- Presses four drone arms down from above, and is the deck for the electronics.
- Datum: x forward, y left, origin on the centre line.
- Arm bolts: M3 from below at (19, ±24.5) and (-19, ±20.5), ending above the plate. Each pulls with up to 206 N from thrust, on top of its clamping force.
- The arms touch the underside, so nothing may stand out of it over them.
- Flight boards: four M3 bolts standing up from the deck, on a 30.5 or a 20 mm square, both centred at x 0.5. The bolts are DIN 7991, heads 6 mm across and 1.7 mm high.
- Video transmitter, centred at x -52.5: M2 on 20 and 25.5 mm squares, M3 on 30.5 mm.
- Posts for the roof: M3 from below at (-30, ±14.5) and (-77, ±16).
- Wires need places to be tied down.
- Needed: 2,000 a year, for outdoor use with constant vibration.

The bolt heads decide the thickness. They must vanish into the underside, or the plate would rest on them and not on the arms. A 90-degree countersink 6.6 mm across on a 3.4 mm hole is 1.6 mm deep and holds the largest head 0.1 mm inside the face. In 2.5 mm sheet that leaves 0.9 mm of straight hole; 2 mm sheet would leave 0.4.

Both board squares are countersunk. Neighbouring countersinks leave a ridge of only 0.8 mm at the underside, which widens upward as the cones narrow.

I rout the plate from carbon-epoxy sheet and countersink it in a second step from below. The arm bolts get 4.4 mm holes for press nuts whose flanges sit on the deck, so the pull bears on the sheet and doesn't rely on the press fit.

Behind the arms the plate narrows to a tail for the transmitter, with windows to save mass. Four slots, 3.5 x 2 mm, take cable ties.

The model, in CadQuery:

```python
"""Clamp plate."""

import cadquery as cq

PLATE_T = 2.5
M3_HOLE = 3.2
M2_HOLE = 2.2
SUNK_HOLE, COUNTERSINK_D = 3.4, 6.6  # DIN 74 form B, medium, for DIN 7991 M3: sinks the whole head clear of the arm
PRESS_HOLE = 4.4
FRONT_BOLT = (19, 24.5)
REAR_BOLT = (-19, 20.5)
TAIL_POST = (-77, 16)
MID_POST = (-30, 14.5)
STACK_X = 0.5
STACK_SQUARE, SMALL_STACK_SQUARE = 30.5, 20  # flight stack, M3
VIDEO_X = -52.5
VIDEO_SQUARES = [(20, M2_HOLE), (25.5, M2_HOLE), (30.5, M3_HOLE)]  # video transmitter, M2 and M3
TIE_SLOT_L, TIE_SLOT_W = 3.5, 2.0
CLAMP_OUTLINE = [
    (17, 0, 10), (26, 23, 7), (23.5, 31, 6), (14.5, 31, 6), (6.5, 22.5, 17), (-8, 22, 20), (-18.5, 28, 6),
    (-32.5, 18, 25), (-66.5, 18, 20), (-72.5, 19.5, 10), (-81, 19.5, 3.5), (-81, 12.5, 2), (-79, 10, 2),
    (-82.5, 8, 1.5), (-82.5, 3, 1.5), (-77.5, 0, 2),
]
CLAMP_WINDOWS = [[(-52.5, 0, 1), (-68.5, 7.5, 1.5), (-71.5, 0, 8)], [(-25, 0, 1), (-29.5, 4.5, 1), (-31.5, 2.5, 2)]]
CLAMP_SIDE_WINDOW = [(-60.5, 11.5, 1), (-50.5, 11.5, 1.5), (-44, 5, 1), (-46, 3, 1)]
CLAMP_TIE_SLOTS = [(8, 21, 40), (-78.5, 5.5, 90)]  # x, y, angle
SIDES = (1, -1)


def pair(*points):
    """Each point, and its twin on the right side."""
    return [(x, side * y) for x, y in points for side in SIDES]


def square(size, x=0.0):
    return pair((x + size / 2, size / 2), (x - size / 2, size / 2))


OUTER_BOLTS = pair(FRONT_BOLT, REAR_BOLT)
SHORT_POSTS = pair(MID_POST, TAIL_POST)
STACK_BOLTS = square(STACK_SQUARE, STACK_X)
STACK_HOLES = STACK_BOLTS + square(SMALL_STACK_SQUARE, STACK_X)


def flipped(corners):
    return [(x, -y, r) for x, y, r in reversed(corners)]


def whole(half):
    """A symmetric outline from its left half."""
    return half + [c for c in flipped(half) if c[1]]


def rounded(corners):
    """A sketch from corners (x, y, radius)."""
    points = [corner[:2] for corner in corners]
    sketch = cq.Sketch().polygon(points + points[:1])
    for x, y, radius in corners:
        if radius:
            sketch = sketch.vertices(cq.selectors.NearestToPointSelector((x, y, 0))).fillet(radius).reset()
    return sketch


def cut_windows(plate, middle, sides, thickness):
    """Cuts windows on the centre line, and pairs of windows beside it."""
    for corners in [*map(whole, middle), *sides, *map(flipped, sides)]:
        plate = plate.cut(cq.Workplane("XY").placeSketch(rounded(corners)).extrude(thickness))
    return plate


def tie_slots(slots, thickness):
    cutters = cq.Workplane("XY")
    for x, y, angle in slots:
        for side in SIDES:
            cutters = cutters.moveTo(x, side * y).slot2D(TIE_SLOT_L, TIE_SLOT_W, side * angle).extrude(thickness)
    return cutters


part = cq.Workplane("XY").placeSketch(rounded(whole(CLAMP_OUTLINE))).extrude(PLATE_T)
part = cut_windows(part, CLAMP_WINDOWS, [CLAMP_SIDE_WINDOW], PLATE_T)
part = part.cut(tie_slots(CLAMP_TIE_SLOTS, PLATE_T))
part = part.pushPoints(OUTER_BOLTS).circle(PRESS_HOLE / 2).cutBlind(PLATE_T)
part = part.pushPoints(SHORT_POSTS).circle(M3_HOLE / 2).cutBlind(PLATE_T)
for size, diameter in VIDEO_SQUARES:
    part = part.pushPoints(square(size, VIDEO_X)).circle(diameter / 2).cutBlind(PLATE_T)

underside = cq.Workplane(cq.Plane(origin=(0, 0, 0), xDir=(1, 0, 0), normal=(0, 0, -1)))
part = (
    part.copyWorkplane(underside)
    .pushPoints([(x, -y) for x, y in STACK_HOLES])  # countersunk from below
    .cskHole(SUNK_HOLE, COUNTERSINK_D, 90)
)

result = part
```
